Please design the cover on which a motor controller board leaves a robot's chassis sideways, once the wheel outside it is off.

The chassis wall is 4 mm sheet with a window 80 mm wide and 114 high. Everything is measured from the window's middle. M5 nuts are pressed into the wall at 60 × 130 mm. The board is 76 × 110 mm with 3.2 mm holes at 66 × 100, and lies inside the wall, parallel to it.

A gear case stands 47 mm to one side and bolt washers 49 mm to the other; above and below, the wall is flat for 85 mm. A tyre turns outside, so expect dust and some wet. The cover bears only the board's small weight, and shaking. Twenty a year.

A flat plate does this job: 88 × 144 mm of 3 mm 5052, cut by laser, tumbled and powder coated. No bend is needed, since the load is a circuit board.

The width leaves 3 mm to the gear case and 5 to the washers, and still overlaps the window by 4 mm a side. The height overlaps it by 15 mm, which is where the four 5.5 mm screw holes go. The corners are rounded to 6 mm.

Four 4.2 mm holes at 66 × 100 take self-clinching M3 standoffs. They fall inside the window, so board and cover go in and out as one unit, with 2 mm to spare round the board. There is no gasket: the overlap keeps off dust and drips, not a jet.

CAD program (build123d, mm):

```python
"""Motor hatch."""

from build123d import *

CLEAR = {3: 3.4, 4: 4.5, 5: 5.5, 6: 6.6, 8: 9}  # clearance holes, ISO 273 medium
CLINCH_HOLE = {3: 4.2, 4: 5.4, 5: 6.4, 6: 8.7}  # for self-clinching nuts and standoffs
MOTOR_BOARD_HOLES = (66, 100)
HATCH = (88, 144, 3)
HATCH_SCREWS = (60, 130)

with BuildPart() as hatch:
    with BuildSketch():
        RectangleRounded(*HATCH[:2], 6)
        for holes, d in ((HATCH_SCREWS, CLEAR[5]), (MOTOR_BOARD_HOLES, CLINCH_HOLE[3])):
            with GridLocations(*holes, 2, 2):
                Circle(d / 2, mode=Mode.SUBTRACT)
    extrude(amount=HATCH[2])

result = hatch.part
```
